A vibrating rail feeds small parts in a packing machine. It stands on two identical springs, one near each end, leaning 20° from upright; 80 are needed a year. Each spring joins a base to the moving top. Measured along the spring from the lower screw row, the upper row lies at 63 mm. Each row has two M5 screws 12 mm apart, under a clamp plate 24 mm wide and 14 mm long, centred on the row. The seats are 44 mm wide or more, and above the upper row there is 10 mm of room. The effective vibrating mass is about 0.7 kg. The pair must bring it to resonance between 90 and 110 Hz, and it swings 0.1 mm each way for years, indoors.

Stiffness decides this part. The clamps leave 63 - 14 = 49 mm free, and both ends stay parallel.

At 24 mm wide, to match the clamps, and 1.52 mm thick, one leaf has 12EI/L³ = 148 N/mm. The pair gives 295 N/mm, and with 0.7 kg that is 103 Hz. Stock of 1.21 mm would give about 73 Hz and 1.9 mm about 144 Hz, both outside the range. How hard the seats grip shifts the result, so the final frequency has to be measured.

Bending stress at 0.1 mm is 3Etδ/L² = 39 MPa, low for endless cycles in spring steel.

The leaf is a flat strip 79 mm long, with four 5.5 mm holes whose centres lie 8 mm from the ends. It is cut by laser from tempered strip, so it needs no hardening afterwards. Tumbling rounds the cut edges, where fatigue cracks would start, and blackening slows rust.

CAD program (build123d, mm):

```python
"""Linear leaf spring. z runs up along the leaf; the lower screw row lies at z = 21, the upper at z = 84."""

from build123d import *

FRONT = (0, -1, 0)
ORIGIN = [Location()]


def pm(size, middle=0):
    return (middle - size, middle + size)


def facing(way, x=0, y=0, z=0):
    """Places whose z axis points that way, on a grid: each coordinate is one value or several."""
    xs, ys, zs = (v if isinstance(v, (tuple, list)) else (v,) for v in (x, y, z))
    across = (0, 1, 0) if way[0] else (1, 0, 0)
    return [Plane((a, b, c), across, way).location for a in xs for b in ys for c in zs]


def on(frames, places):
    """The places, repeated in one frame or in several."""
    return [frame * place for frame in (frames if isinstance(frames, list) else [frames]) for place in places]


CLEARANCE = {3: 3.4, 4: 4.5, 5: 5.5, 6: 6.6, 8: 9, 10: 11}
SHEET = 1.52
LEAF_W = 24
LEAF_ENDS = (13, 92)
LEAF_HOLES_X = pm(6)
LEAF_HOLE_IN = 8
LEAF_HOLES_Z = (LEAF_ENDS[0] + LEAF_HOLE_IN, LEAF_ENDS[1] - LEAF_HOLE_IN)


def block(x, y, z, places=ORIGIN, mode=Mode.ADD):
    """A box at each place; each size is a width about the middle, or (from, to)."""
    spans = [sorted(s) if isinstance(s, tuple) else pm(s / 2) for s in (x, y, z)]
    with Locations(*on(places, [Pos(*(lo for lo, _ in spans))])):
        Box(*(hi - lo for lo, hi in spans), align=Align.MIN, mode=mode)


def hole(d, depth, places=ORIGIN):
    with Locations(*places):
        Cylinder(d / 2, depth, align=(Align.CENTER, Align.CENTER, Align.MAX), mode=Mode.SUBTRACT)


thickness = SHEET

with BuildPart() as leaf:
    block(LEAF_W, (0, thickness), LEAF_ENDS)
    hole(CLEARANCE[5], thickness, facing(FRONT, LEAF_HOLES_X, 0, LEAF_HOLES_Z))

result = leaf.part
```
